- One of two push keys that share a round opening in the top of a robotic vacuum cleaner. Each works on its own.
- Datum: centre of the opening, on the top face of the frame underneath.
- The panel's opening is 30.3 mm across at the top. Its collar ends 2.05 mm above the datum; the panel's outer face is 6 mm above it.
- The switch button's top is level with the datum, 7 mm from the centre. It needs 1.6 N and clicks after about 0.25 mm, and any further travel is its board's give; stop the key at 0.5 mm so that the switch isn't crushed. The board is FR4, 28 mm wide and 1.6 mm thick, and hangs from two screws in line with the switches, 20 mm to each side of the centre.
- The frame has a 27 mm hole under the keys, and two pegs per key, 2 mm across and 2.6 mm high, 12 mm from the dividing line and 14.5 mm to each side.
- The key must not fall out or turn. Fingers, dust, indoors.
- 120,000 a year.

The key has to find its own height between panel and frame, with no fastener. I mould it in ABS as half a disc of 15 mm radius, cut back 0.3 mm from the middle so that the pair leaves a 0.6 mm slit and neither drags the other.

A brim of 17 mm radius and 1.3 mm thickness runs under the panel's collar. With the stem resting on the switch, the brim has 0.25 mm free above and 0.5 mm below, where it lands on the frame. As drawn, that is too late to spare the switch: it bottoms at about 0.25 mm, and its board, loaded 13 mm from one screw and 27 mm from the other, takes at least 0.25 × 3 × 20,000 × 9.6 × 40 / (13² × 27²) = 47 N to bend by the rest, while switches of this kind are often allowed only about 30 N. Before the key is made, the board must be changed to 0.8 mm thick, which brings this down to about 6 N if the board tilts freely at its screws, and to 0.25 × 3 × 20,000 × 1.2 × 40³ / (13³ × 27³) = 27 N if they hold it flat. Two ears with 2.3 mm holes slide on the 2 mm pegs and stop the key turning.

The top is domed to 7.5 mm, so a finger finds it 1.5 mm proud of the panel. I core the underside to limit sink marks, which leaves side walls of about 1.6 mm and a roof of up to 2.6 mm. The stem, 2.6 mm across at its tip, hangs from the roof over the switch. Everything draws in one direction, so the mould needs no slide.

The part in CadQuery (millimetres):

```python
"""Key. The opening's centre is at x = y = 0, and the frame's top face, the brief's datum, at z = 67.5 (FRAME_TOP)."""

import math
import cadquery as cq

DRAFT = 0.6  # degrees, on the flat side, the cored room and the stem; the brim's rim, the ears and their holes are straight
HEIGHT = 76
KEY_R = 15
KEY_GAP = 0.6
KEY_TOP = 75
KEY_STEM = 7
KEY_TRAVEL = 0.5
KEY_BRIM = 1.3
KEY_PEGS = [(12, 14.5), (12, -14.5)]
FRAME_TOP = 67.5


def block(x0, x1, y0, y1, z0, z1):
    """The rectangle at z0, narrowing toward z1."""
    return (
        cq.Workplane("XY", origin=(0, 0, z0))
        .moveTo((x0 + x1) / 2, (y0 + y1) / 2)
        .rect(x1 - x0, y1 - y0)
        .extrude(z1 - z0, taper=DRAFT)
    )


def post(at, d, z0, z1):
    """A boss or core pin from its root at z0 to its free end at z1, where it is d across."""
    length = abs(z1 - z0)
    root_r = d / 2 + length * math.tan(math.radians(DRAFT))
    return cq.Workplane(obj=cq.Solid.makeCone(root_r, d / 2, length, cq.Vector(*at, z0), cq.Vector(0, 0, z1 - z0)))


low, brim = FRAME_TOP + KEY_TRAVEL, FRAME_TOP + KEY_TRAVEL + KEY_BRIM

# the domed top is level at the axis
edge_r, drop = KEY_R - 0.1, 1.3
dome_r = (edge_r**2 + drop**2) / (2 * drop)
half = math.asin(edge_r / dome_r) / 2
dome_mid = (dome_r * math.sin(half), KEY_TOP - dome_r * (1 - math.cos(half)))

key = (
    cq.Workplane("YZ")
    .moveTo(edge_r, KEY_TOP - drop)
    .lineTo(KEY_R, brim)
    .lineTo(KEY_R + 2, brim)
    .lineTo(KEY_R + 2, low)
    .lineTo(0, low)
    .lineTo(0, KEY_TOP)
    .threePointArc(dome_mid, (edge_r, KEY_TOP - drop))
    .close()
    .revolve(360, (0, 0, 0), (0, 1, 0))
)

for x, y in KEY_PEGS:
    ear = (
        cq.Workplane("XY", origin=(0, 0, low))
        .center(0.85 * x, 0.85 * y)
        .slot2D(0.3 * math.hypot(x, y) + 4.6, 4.6, math.degrees(math.atan2(y, x)))
        .extrude(KEY_BRIM)
    )
    key = key.union(ear)

key = key.intersect(block(KEY_GAP / 2, 30, -30, 30, low, HEIGHT))

room = post((0, 0), 2 * KEY_R - 3.4, low, KEY_TOP - 2.6).intersect(
    block(KEY_GAP / 2 + 1.6, 30, -30, 30, low, HEIGHT)
)
key = key.cut(room)
key = key.union(post((KEY_STEM, 0), 2.6, KEY_TOP - 2, FRAME_TOP))  # presses the switch

holes = cq.Workplane("XY", origin=(0, 0, low)).pushPoints(KEY_PEGS).circle(2.3 / 2).extrude(KEY_BRIM)
result = key.cut(holes)
```
